The encoder on the back of an IP65 motor needs a cover, which also carries the feedback cable's receptacle, facing up. Distances run back from the rear shield's plate.

- The plate has a round deck, 81.4 across and 4 high, to centre on, and four M4 threads on a 100 circle at 45°.
- Cooling fins, 26 high, stand outside radius 47. They leave gaps 12 wide at the M4 threads and one 54 wide at the top.
- The encoder is 56 across and ends at 27.6; its plug ends at 36.2. Five wires with bends of radius 5 need a fold, so that the cover can be drawn back before unplugging.
- Receptacle: flange 38.1 square, four M3 x 8 screws on a 29.4 square through 3.2 of flange; barrel 28.6 across, reaching 12 in with its solder cups.
- Gaskets are 1.5 nitrile, squeezed to 1.2 against metal.
- The cover may end at most 74 behind the plate.
- 12,000 a year.

A deep thin-walled cup with a tower and ears is a pressure die casting, in A380 with 3 mm walls and 1.5° of draft. The receptacle's pad is then milled and the holes are drilled.

The round part is 88 across, inside the fins, and its 82 bore centres on the deck. Four ears, 11 wide, fit the gaps between fins. Under each a foot 1.2 high passes through the gasket, so the screws clamp metal.

The tower is 50 wide and its pad lies 61 from the axis. The solder cups then end at 49, which leaves 21 above the encoder for the folded wires. The cover is 47.8 long, enough for the receptacle's flange and for the wires behind the plug.

Two ribs under the pad give the M3 threads 8.5 of metal. The drill goes 7.6 deep, so no screw hole opens inward. A recess 1.2 deep round the 29.4 hole takes the receptacle's gasket.

CAD program (build123d, mm):

```python
"""Encoder cover. Z points back from its rim, which stands 1.2 behind the rear shield's plate, and Y points up.

REAR_Z, SIGNAL_Z and END_Z count from the motor's mounting face, 186 in front of the plate's rear face.
"""

from functools import cache
from math import cos, radians, sin, sqrt, tan
from build123d import *

REAR_Z = 180
SIGNAL_Z = 213
END_Z = 235
STOCK = 0.5  # on machined faces of the pressure die castings
DRAFT_OUT, DRAFT_IN = 1.5, 3
PITCH = {2.5: 0.45, 3: 0.5, 4: 0.7, 5: 0.8, 8: 1.25, 12: 1.75}
TAP_DRILL = {2.5: 2.05, 3: 2.5, 4: 3.3, 5: 4.2, 8: 6.8, 12: 10.2}
CLEAR = {2.5: 2.7, 3: 3.4, 4: 4.5, 8: 9}
GASKET_GAP = 1.2
GASKET_SEAT = 3  # width of the recess under each receptacle
PLATE_T = 6
COVER_Z = REAR_Z + PLATE_T + GASKET_GAP
COVER_L = END_Z - COVER_Z
COVER_D, COVER_WALL = 88, 3
TOWER_W, TOWER_TOP, TOWER_WALL = 50, 61, 3.5
TOWER_RIB, TOWER_THREAD = (6, 8.5), 5.6  # width, and depth from the pad
EAR_CIRCLE = 100
EAR_D = 11
EAR_T = 4
EAR_STOP = 7.5
SIGNAL = dict(flange=38.1, holes=29.4, thread=31.8, front=19, back=28.6, cutout=29.4)  # MS3102, shell 20
UP = (Align.CENTER, Align.CENTER, Align.MIN)
DOWN = (Align.CENTER, Align.CENTER, Align.MAX)


def on_circle(d, count, start=0):
    """Points evenly spaced on a pitch circle."""
    return [(d / 2 * cos(a), d / 2 * sin(a)) for a in (radians(start + 360 * k / count) for k in range(count))]


def on_square(side):
    return on_circle(side * sqrt(2), 4, 45)


def lean(height, angle=DRAFT_IN):
    """How far a drafted wall leans over its height."""
    return height * tan(radians(angle))


EARS = on_circle(EAR_CIRCLE, 4, 45)


def level(z):
    return Plane.XY.offset(z)


def on_top(y, z, x=0):
    """A place on an upward face, its Z pointing up."""
    return Location((x, y, z), (-90, 0, 0))


def half_section(*points):
    """A closed outline of (radius, z) points, to be revolved about Z."""
    with BuildSketch(Plane.XZ) as section:
        with BuildLine():
            Polyline(*points, close=True)
        make_face()
    return section.sketch


def drill_depth(size, thread):
    return thread + 3 * PITCH[size]


def tapped_hole(size, thread):
    """The room of a blind tapped hole, from z = 0 down, with the drill's point."""
    core, depth = TAP_DRILL[size] / 2, drill_depth(size, thread)
    with BuildPart() as hole:
        revolve(half_section((0, 0), (size / 2, 0), (size / 2, -thread), (core, -thread), (core, -depth), (0, -depth - lean(core, 20))), Axis.Z)
    return hole.part


def cover_outline(inset, top):
    """The round cover with the tower that carries its receptacle"""
    with BuildSketch() as outline:
        Circle(COVER_D / 2 - inset)
        Rectangle(TOWER_W - 2 * inset, top, align=(Align.CENTER, Align.MIN))
        fillet(outline.vertices().group_by(Axis.Y)[-2], 6 + inset)
        fillet(outline.vertices().group_by(Axis.Y)[-1], 3.5 - inset / 4)
    return outline.sketch


def cover_ears():
    with BuildSketch() as ears:
        with PolarLocations(EAR_CIRCLE / 2 - EAR_D / 2, 4, 45):
            SlotCenterToCenter(EAR_D, EAR_D)
    return ears.sketch


def gasket_stop(d):
    """A foot that passes through a gasket, so that its screw clamps metal."""
    with BuildPart() as stop:
        Cone(d / 2 - lean(GASKET_GAP, 5), d / 2, GASKET_GAP, align=DOWN)
    return stop.part


TOWER_RIM = TOWER_TOP + lean(COVER_L, DRAFT_OUT) + STOCK / 2


@cache
def encoder_cover_casting():
    depth = COVER_L - COVER_WALL
    gain = lean(depth, DRAFT_OUT)
    with BuildPart() as casting:
        extrude(cover_outline(0, TOWER_RIM), COVER_L, taper=DRAFT_OUT)
        fillet(casting.edges().group_by(Axis.Z)[-1], 2)
        extrude(cover_ears(), EAR_T, taper=DRAFT_IN)
        extrude(cover_outline(COVER_WALL, TOWER_TOP - TOWER_WALL), depth, taper=DRAFT_OUT, mode=Mode.SUBTRACT)
        fillet(casting.faces().filter_by(Plane.XY).sort_by(Axis.Z)[-2].edges(), 1.2)
        # two ribs under the pad keep the receptacle's threads blind
        with BuildSketch(level(depth)):
            with Locations([(side * SIGNAL["holes"] / 2, TOWER_TOP - TOWER_RIB[1] - gain) for side in (-1, 1)]):
                RectangleRounded(TOWER_RIB[0] + 2 * gain, TOWER_RIB[1] + gain, 2.5, align=(Align.CENTER, Align.MIN))
        extrude(amount=-depth, taper=DRAFT_OUT)
        with Locations(EARS):
            add(gasket_stop(EAR_STOP))
    return casting.part


pad = on_top(TOWER_TOP, SIGNAL_Z - COVER_Z)
with BuildPart() as cover:
    add(encoder_cover_casting())
    with Locations(pad):
        Box(2 * TOWER_W, 2 * COVER_L, 5, align=UP, mode=Mode.SUBTRACT)
        CounterBoreHole(SIGNAL["cutout"] / 2, SIGNAL["cutout"] / 2 + GASKET_SEAT, GASKET_GAP, TOWER_RIB[1] + 2)
        with Locations(on_square(SIGNAL["holes"])):
            add(tapped_hole(3, TOWER_THREAD), mode=Mode.SUBTRACT)
    with Locations(EARS):
        Hole(CLEAR[4] / 2)

result = cover.part
```
